The hood of a wafer machine stands on the frame's top plate. Its back wall closes the rear and holds the hood to two posts. x is from the middle, z from the hood's lower edge.
- Side walls: 810 apart inside. Top sheet: underside at z 635. All are polypropylene, 10 thick, with recesses 2 deep for this wall's edges.
- Posts: aluminium, 30 square, at x ±375. Their rear faces touch the wall from z 25 to 623.
- Electrics lie between the posts. A service opening must uncover the full 720 between them, from z 60 to 590.
- The cover of this opening lies flush in it and is screwed to the same two posts, so it needs its share of their width.
- Fitted at 20 °C, used up to 35 °C. Wiped with alcohol and water.
- 40 a year.

Wall and cover both want the same 30 of post, so I split it: the opening is 750 wide, and its edges run down the posts' middles. Each side gets 15.

The wall is routed from 10 mm PP, like the sheets that it is welded to. It measures 814 × 637, which puts 2 into each side wall and 2 into the top. With an opening 540 high it is really a frame, 55 high below, 42 above and 32 wide at the sides.

Six M5 screws hold it to the posts, at x ±383 and 240 apart. They lie 8 from the opening's edge, so washers of 15 stop 0.5 short of it. PP grows about 0.13 mm per metre and kelvin more than the aluminium frame: 383 × 0.00013 × 15 = 0.75. Holes 7 wide would give 1 each way.

That is enough sideways, but not at the lowest two screws. The hood hangs from the top plate, 550 above them, so the wall also grows 550 × 0.00013 × 15 = 1.07 downwards there. Together with the 0.75 that makes 1.31, and such holes would be 0.31 short. So all six are 9 wide: that gives 2 each way, and the washers still cover them.

CAD program (CadQuery, mm):

```python
"""Back wall."""

import cadquery as cq

WIDTH, HEIGHT, WALL = 830, 645, 10
SKIRT_Z = 15  # gap over the floor
INNER_W = WIDTH - 2 * WALL
REBATE = 2
PANEL_W = INNER_W + 2 * REBATE
SEAM = 0.5  # round each flush cover
FLOATING_HOLE = 9  # wide holes, in which warm PP grows sideways and down past the frame's M5 screws
CORNER_R = 2.5  # corners of the cover; the opening's are larger by the seam
REAR_COVER_W, REAR_COVER_H, REAR_COVER_Z = 749, 539, 340
POST_X = 375
REAR_PITCH = 240

COVER_MIDDLE = (0, 0, REAR_COVER_Z - SKIRT_Z)

opening = (
    cq.Workplane("XZ", origin=COVER_MIDDLE)
    .rect(REAR_COVER_W + 2 * SEAM, REAR_COVER_H + 2 * SEAM)
    .extrude(-WALL)
    .edges("|Y")
    .fillet(CORNER_R + SEAM)
)

floating_holes = (
    cq.Workplane("XZ", origin=COVER_MIDDLE)
    .rarray(2 * (POST_X + 8), REAR_PITCH, 2, 3)
    .circle(FLOATING_HOLE / 2)
    .extrude(-WALL)
)

wall = (
    cq.Workplane("XY")
    .box(PANEL_W, WALL, HEIGHT - WALL + REBATE, centered=(True, False, False))
    .cut(opening)
    .cut(floating_holes)
)

result = wall
```
